The stabilised camera of a small robot must come out as one unit, with the wall that carries it. That wall fills a gap in a 4 mm bulkhead, open at the top: 28.4 wide, widening to 32.4 in the rear 2.2 of its depth, and 54 high from the pod's floor to the lid. Two M3 screws come up through the floor, 9 either side of the middle and in line with the bulkhead's front face. The camera's base hangs in front on four M2 screws, 20 apart across and 22 apart in height, centred 37.5 above the floor. Its leads pass through a rubber grommet made for a 10 mm hole in a 2 mm wall, centred 35.5 above the floor. The camera unit weighs under 0.1 kg, and the space in front is wet and dirty. Yearly need: 300.

The door slides down into the bulkhead like a sash, so its section is a T: 28 wide through the full 4 mm, with wings to 32 in the rear 2 mm. The wings lap the bulkhead and break the straight path for water. It is 53.8 high, 0.2 short of the lid.

It is printed in ASA on its flat back. The load is under 1 N, so 4 mm is ample; the inserts settle the shape. The two floor screws need depth, so a foot 8 deep and 7 high runs along the bottom and takes M3 inserts from below. Four 3 mm holes take M2 inserts for the camera's base.

The grommet needs a 2 mm wall, so its 10 mm port has a recess 13.4 across and 2 deep in front, which also sinks its flange behind the camera's base.

The model, in FreeCAD:

```python
"""Pod door. It slides down into the bulkhead with the gimbal on it, and is screwed from below.

The origin is the middle of the robot at axle height: the pod's floor is at z = -27 and the bulkhead's front face at y = -84. z runs up, and the nose looks toward -y."""

import FreeCAD as App
import Part
from FreeCAD import Vector

TOP = 30
SHEET = 3
FLOOR_T = 3
SEAM = 0.2
FLOOR, LEDGE = FLOOR_T - TOP, TOP - SHEET
INSERT_HOLE = 5.5
SKID_SCREWS = {"door": (9, -84)}
RECESS_BACK = -84
BULKHEAD_T = 4
DOOR_W, DOOR_LAP = 28, 2
DOOR_FOOT, DOOR_PORT = (8, 7), (10, 8.5)  # depth and height; diameter and height
GROMMET_D = 13
GROMMET_GROOVE = 2
GIMBAL_Z = 10.5
DAMPERS = (10, 11)
SIDES = (-1, 1)
UP, BACKWARD = Vector(0, 0, 1), Vector(0, 1, 0)


def both(points):
    """Points (x, ...) on both sides of the robot."""
    return [(side * x, *rest) for x, *rest in points for side in SIDES]


CORNERS = [(side, end) for end in SIDES for side in SIDES]
DOOR_SEATS = [Vector(x, y, FLOOR) for x, y in both([SKID_SCREWS["door"]])]
DAMPER_SEATS = [Vector(side * DAMPERS[0], RECESS_BACK, GIMBAL_Z + end * DAMPERS[1]) for side, end in CORNERS]


def block(xs, ys, zs):
    """A box between limits."""
    return Part.makeBox(xs[1] - xs[0], ys[1] - ys[0], zs[1] - zs[0], Vector(xs[0], ys[0], zs[0]))


def bore(places, d, depth, direction):
    """Holes that go into the part from their places."""
    return [Part.makeCylinder(d / 2, depth, place, direction) for place in places]


back, port = RECESS_BACK + BULKHEAD_T, Vector(0, RECESS_BACK, DOOR_PORT[1])
half, lap = DOOR_W / 2, DOOR_W / 2 + DOOR_LAP
door = block((-half, half), (RECESS_BACK, back), (FLOOR, LEDGE - SEAM))
door = door.fuse(block((-lap, lap), (back - BULKHEAD_T / 2, back), (FLOOR, LEDGE - SEAM)))

# Foot, inserts, and the leads' port behind the gimbal's base, with a recess for its grommet
door = door.fuse(block((-half, half), (back - DOOR_FOOT[0], back), (FLOOR, FLOOR + DOOR_FOOT[1]))).removeSplitter()
holes = bore(DOOR_SEATS, 4, INSERT_HOLE, UP)
holes += bore(DAMPER_SEATS, 3, BULKHEAD_T, BACKWARD)
holes += bore([port], DOOR_PORT[0], BULKHEAD_T, BACKWARD)
holes += bore([port], GROMMET_D + 2 * SEAM, BULKHEAD_T - GROMMET_GROOVE, BACKWARD)
for hole in holes:
    door = door.cut(hole)

result = door.removeSplitter()
Part.show(result)
```
